- Rear box of a servo motor: holds the resolver, preloads the rear bearing and carries the signal outlet. IP64, about 115 °C; 20,000 a year.
- Datum: front face z = 0 on the shaft's axis, +z forward, y up.
- Rear housing: 26 mm bore; bearing face at z = 4.5. A wave washer between needs a 2 mm gap and pushes 70 N. M3 screws at (±7, ±21.5). The joint closes metal to metal, with anaerobic sealant. The tie screws' heads lie in open pockets in the housing's face, at (-23.5, 13.5), (13.5, 23.5), (23.5, -13.5) and (-13.5, -23.5), with their tops at z = 5.5.
- Resolver stator: 36.83 across, 16.1 long, front at z = -4, bore 22; two clamps with M3 screws on a 44 circle, at 0° and 180°.
- Sensor stem, 2.8 across, at radius 20.8, 50°.
- Gasket and cover at z = -30.5; M3 screws at (±23.5, ±13.5).
- Outlet block, 29 square, on y = 30, centred at x = 12.5, z = -15.5; M3 screws at (1.5, -4.5) and (23.5, -26.5) in x, z. Below it a socket snaps into an 8 × 11 window at x = 9, its flange on y = 27.5.

The resolver reads true only if it sits in line with the rear bearing. One spigot and one pilot do this, turned in the same chucking: the 25.96 mm spigot enters the rear housing's bore, and the pilot, 1 mm deep, takes the resolver. The spigot is 2.5 mm high, which leaves the washer its 2 mm.

The box is an A380 die casting, open to the rear, with side and bottom walls 2 mm thick at the cover, a roof 4.5 to 6 mm thick there, and a 5 mm floor that takes the clamps' threads. Its room steps round the four cover screws, so their holes stay blind and the seal runs inside them.

The outlet's well is formed by a slide from above and has a flat floor for the socket. A small boss on the inside of the floor keeps the front outlet screw's hole blind too; otherwise water could follow the thread inside. The sensor passes through a 3.8 mm hole, 0.5 mm clear all round.

CAD program (CadQuery, mm):

```python
"""Resolver housing."""

import math
import cadquery as cq

SIDE = 55
HALF = SIDE / 2
MOUNT_PCD = 63
SHIELD_L = 27
STACK_L = 55
REAR_L = 55.5
BOX_L = 30.5
STACK_FRONT = -SHIELD_L
STACK_REAR = STACK_FRONT - STACK_L
BOX_FRONT = STACK_REAR - REAR_L
RELIEF_R, EDGE_R = 4.5, 1.2
MOUNT_AT = MOUNT_PCD / 2 * math.cos(math.radians(45))
LEDGE = MOUNT_AT - RELIEF_R
TOP = 31.5
DRAFT_OUT, DRAFT_IN, DRAFT_PIN = 0.7, 1.3, 2
STOCK, BORE_STOCK = 0.8, 0.5
M3 = 3
M3_CORE = 2.5
M3_CLEAR = 3.4
DRILL_POINT, HOLE_CHAMFER = 140, 0.3
SCREW_AT = (23.5, 13.5)
COVER_SCREWS = [(i * SCREW_AT[0], j * SCREW_AT[1]) for i in (1, -1) for j in (1, -1)]
COVER_TAP = (7, 9)
REAR_BEARING = (10, 26, 8, 15.1)
BOX_SCREWS = [(i * 7, j * 21.5) for i in (1, -1) for j in (1, -1)]
BOX_WALL, BOX_FLOOR, BOX_SPIGOT, BOX_BORE, SLIP = 2, 5, 2.5, 22, 0.04
WAY_D = 3.8
FLOOR_BOSS, FLOOR_BOSS_AT = (5, 6, 2.4), 25.2  # keeps the hole of the signal outlet's front screw blind
SLOTS = 9
TEETH = [70 + k * 360 / SLOTS for k in range(SLOTS)]
HALF_PITCH = 180 / SLOTS
SENSOR_RADIUS, SENSOR_ANGLE = 20.8, TEETH[0] - HALF_PITCH
RESOLVER_D = 36.83
RESOLVER_PILOT = 1
CLAMP_PCD = 44
WINDOW_AT, WINDOW, WINDOW_R, WINDOW_FOOT = (0, -3.5), (8, 11), 1.7, 22.5  # panel cut-out for the signal socket
SIGNAL_STATION, SIGNAL_ACROSS, SIGNAL_PAD = -153, 12.5, 30
SIGNAL_SUMP, SIGNAL_SUMP_L = (2.2, 8), 16
BLOCK = 29
BLOCK_SCREWS = [(11, -11), (-11, 11)]
BLOCK_TAP = (5.2, 6)
PAD_PIN_L = 8.7
PAD_W = 32
WELL, WELL_FLOOR = 22, 27.5
SUMP_W, SUMP_FLOOR = 5.5, 18.5
SEAL_BOSS_R = 4.2


def tan(angle):
    return math.tan(math.radians(angle))


def polar(radius, angle):
    return radius * math.cos(math.radians(angle)), radius * math.sin(math.radians(angle))


def turns(corners):
    """Each corner with the heading of the edge that leads to it and half its turn, positive to the left."""
    for i, (x, y, r) in enumerate(corners):
        x0, y0, _ = corners[i - 1]
        x1, y1, _ = corners[(i + 1) % len(corners)]
        heading = math.atan2(y - y0, x - x0)
        yield x, y, r, heading, math.remainder(math.atan2(y1 - y, x1 - x) - heading, math.tau) / 2


def inset(corners, by):
    """Counterclockwise corners moved inward, with their arcs kept concentric."""
    return [
        (x - by * math.sin(a + half) / math.cos(half), y + by * math.cos(a + half) / math.cos(half), r - math.copysign(by, half))
        for x, y, r, a, half in turns(corners)
    ]


def rounded(corners, plane, offset=0):
    """A closed wire through corners (x, y, radius)."""
    arcs = []
    for x, y, r, a, half in turns(corners):
        run = r * math.tan(abs(half))
        rise = math.copysign(r / math.cos(half) - r, half)
        start = (x - run * math.cos(a), y - run * math.sin(a))
        middle = (x - rise * math.sin(a + half), y + rise * math.cos(a + half))
        end = (x + run * math.cos(a + 2 * half), y + run * math.sin(a + 2 * half))
        arcs.append((start, middle, end))
    wire = cq.Workplane(plane).workplane(offset=offset).moveTo(*arcs[-1][2])
    for start, middle, end in arcs:
        wire = wire.lineTo(*start).threePointArc(middle, end)
    return wire.close()


def rectangle(length, width, r, at):
    """Corners of a rounded rectangle."""
    return [(at[0] + i * length / 2, at[1] + j * width / 2, r) for i, j in ((1, -1), (1, 1), (-1, 1), (-1, -1))]


def turned(points):
    """A round piece from its half section (radius, z)."""
    return cq.Workplane("XZ").polyline(points).close().revolve(360, (0, 0, 0), (0, 1, 0))


def outline(top=HALF):
    """Corners of the body's outline."""
    corner = lambda high: [(HALF, LEDGE, EDGE_R), (LEDGE, LEDGE, RELIEF_R), (LEDGE, high, EDGE_R)]
    far_side = [(x, -y, r) for x, y, r in corner(HALF)[::-1]] + corner(top)
    return far_side + [(-x, y, r) for x, y, r in far_side[::-1]]


def box_outline():
    """The resolver housing's: its far upper corner is filled out as the pad of the signal outlet."""
    step = SIGNAL_ACROSS - BLOCK / 2 - 0.5
    corners = outline(TOP)
    return corners[:3] + [(HALF, SIGNAL_PAD, EDGE_R), (step, SIGNAL_PAD, 1), (step - 2, TOP, 2)] + corners[6:]


def drafted(corners, plane, depth, angle, end_r=0):
    """A prism that narrows away from its plane, with its far end rounded."""
    near = rounded(corners, plane).val()
    far = rounded(inset(corners, abs(depth) * tan(angle)), plane, depth).val()
    prism = cq.Workplane(obj=cq.Solid.makeLoft([near, far], True))
    if end_r:
        prism = prism.faces(cq.selectors.DirectionMinMaxSelector(plane.zDir * depth)).edges().fillet(end_r)
    return prism


def tapped_holes(plane, places, depths):
    """Tapped holes down from a plane, with their chamfers and the drill's points."""
    depth, drilled = depths
    hole = turned([(0, 0), (M3 / 2 + HOLE_CHAMFER, 0), (M3 / 2, -HOLE_CHAMFER), (M3 / 2, -depth), (M3_CORE / 2, -depth),
                   (M3_CORE / 2, -drilled), (0, -drilled - M3_CORE / 2 / tan(DRILL_POINT / 2))]).val()
    return cq.Workplane(plane).pushPoints(places).eachpoint(lambda loc: hole.moved(loc), True)


def level(z):
    return cq.Plane((0, 0, z), (1, 0, 0), (0, 0, 1))


def pad_plane(height):
    """The signal outlet's pad: x along the shaft, y across, z up."""
    return cq.Plane((SIGNAL_ACROSS, height, SIGNAL_STATION - BOX_FRONT), (0, 0, 1), (0, 1, 0))


def well_corners():
    """The well under an outlet block; it keeps clear of the block's two screws."""
    edge, boss = WELL / 2, BLOCK_SCREWS[0][0] - SEAL_BOSS_R
    half = [(boss, -edge, 1), (boss, -boss, 2), (edge, -boss, 1), (edge, edge, 2)]
    return half + [(-x, -y, r) for x, y, r in half]


def well():
    """Formed by a slide from above; drafted, with a flat floor for the socket."""
    rise = STOCK + SIGNAL_PAD - WELL_FLOOR
    return drafted(well_corners(), pad_plane(SIGNAL_PAD + STOCK), -rise, DRAFT_PIN, 0.5)


def sump():
    """A pocket in the well's floor that cores out the pad's corner."""
    mouth = rectangle(SIGNAL_SUMP_L, SUMP_W, 1.5, SIGNAL_SUMP)
    return drafted(mouth, pad_plane(WELL_FLOOR + 1), SUMP_FLOOR - WELL_FLOOR - 1, DRAFT_PIN, 0.5)


def outer_screw():
    """The one of the block's two screws that stands over the body's corner."""
    return max(BLOCK_SCREWS, key=lambda p: p[1] * SIGNAL_ACROSS)


def pad_pin():
    """It cores the boss of the outer screw."""
    pad = pad_plane(SIGNAL_PAD + STOCK)
    foot = pad.toWorldCoords((*outer_screw(), -PAD_PIN_L))
    return cq.Workplane(obj=cq.Solid.makeCone(M3_CORE / 2 - 0.3, M3_CORE / 2 - 0.05, PAD_PIN_L, foot, pad.zDir))


def box_room():
    """The inside of the resolver housing: it follows the outline and steps round the bosses of the cover screws."""
    wide, boss_x, boss_y, ledge = HALF - BOX_WALL, SCREW_AT[0] - SEAL_BOSS_R, SCREW_AT[1] - SEAL_BOSS_R, LEDGE - BOX_WALL
    slant = 2 * LEDGE - 1
    corner = [(wide, boss_y, 1.5), (boss_x, boss_y, 2), (boss_x, slant - boss_x, 2), (ledge, slant - ledge, 2), (ledge, wide, 2.5)]
    far_side = [(x, -y, r) for x, y, r in corner[::-1]] + corner
    return far_side + [(-x, y, r) for x, y, r in far_side[::-1]]


def box_casting():
    """The resolver housing as cast; z = 0 is the face on the rear housing."""
    parting, length = level(-BOX_L - STOCK), BOX_L + 2 * STOCK
    with_stock = [(x, y + STOCK * (y == SIGNAL_PAD), r) for x, y, r in box_outline()]
    casting = drafted(with_stock, parting, length, DRAFT_OUT)
    # the ledges are bevelled toward the tie screws' heads
    for turn in (135, 225, 315):
        corner = polar(math.hypot(HALF, LEDGE) - 0.3, turn + 45 - math.degrees(math.atan2(LEDGE, HALF)))
        bevel = cq.Plane((*corner, -BOX_L / 2), (*polar(1, turn + 90), 0), (*polar(1, turn), tan(9)))
        casting = casting.cut(cq.Workplane(bevel).box(8, 2 * BOX_L, 4, centered=(True, True, False)))
    casting = casting.cut(drafted(box_room(), parting, BOX_L + STOCK - BOX_FLOOR, DRAFT_IN, 0.5))
    boss = rectangle(*FLOOR_BOSS[:2], 1.5, (SIGNAL_ACROSS + BLOCK_SCREWS[0][1], FLOOR_BOSS_AT))
    casting = casting.union(drafted(boss, level(0.6 - BOX_FLOOR), -FLOOR_BOSS[2] - 0.6, DRAFT_IN, 0.5))
    casting = casting.union(cq.Workplane("XY").circle(REAR_BEARING[1] / 2 + BORE_STOCK).extrude(BOX_SPIGOT + BORE_STOCK))
    return casting.cut(well()).cut(sump()).cut(pad_pin())


spigot_r, pilot_r, seat = (REAR_BEARING[1] - SLIP) / 2, (RESOLVER_D + SLIP / 2) / 2, RESOLVER_PILOT - BOX_FLOOR
housing = box_casting().cut(cq.Workplane(level(-BOX_L)).rect(2 * SIDE, 2 * SIDE).extrude(-2 * STOCK))

# the spigot centres it and presses the wave washer; the pilot takes the resolver; both are turned in one chucking
housing = housing.cut(
    turned([(SIDE, 0), (spigot_r, 0), (spigot_r, BOX_SPIGOT - 0.3), (spigot_r - 0.3, BOX_SPIGOT), (BOX_BORE / 2, BOX_SPIGOT), (BOX_BORE / 2, seat), (pilot_r, seat),
            (pilot_r, 0.3 - BOX_FLOOR), (pilot_r + 0.3, -BOX_FLOOR), (0, -BOX_FLOOR), (0, 2 * BOX_SPIGOT), (SIDE, 2 * BOX_SPIGOT)])
)

clamps = [(CLAMP_PCD / 2, 0), (-CLAMP_PCD / 2, 0)]
for places, d in ((BOX_SCREWS, M3_CLEAR), ([polar(SENSOR_RADIUS, SENSOR_ANGLE)], WAY_D), (clamps, M3)):
    housing = housing.cut(cq.Workplane("XY").pushPoints(places).circle(d / 2).extrude(-BOX_FLOOR - 1))

cover_face = cq.Plane((0, 0, -BOX_L), (1, 0, 0), (0, 0, -1))
housing = housing.cut(tapped_holes(cover_face, COVER_SCREWS, COVER_TAP))

# what the mill takes from the outlet's pad: its stock, the two tapped holes and the window
pad = pad_plane(SIGNAL_PAD)
housing = (
    housing
    .cut(cq.Workplane(pad).box(2 * BLOCK, PAD_W, 2 * STOCK, centered=(True, True, False)))
    .cut(tapped_holes(pad, BLOCK_SCREWS, BLOCK_TAP))
    .cut(rounded(rectangle(*WINDOW, WINDOW_R, WINDOW_AT), pad).extrude(WINDOW_FOOT - SIGNAL_PAD))
)

result = housing
```
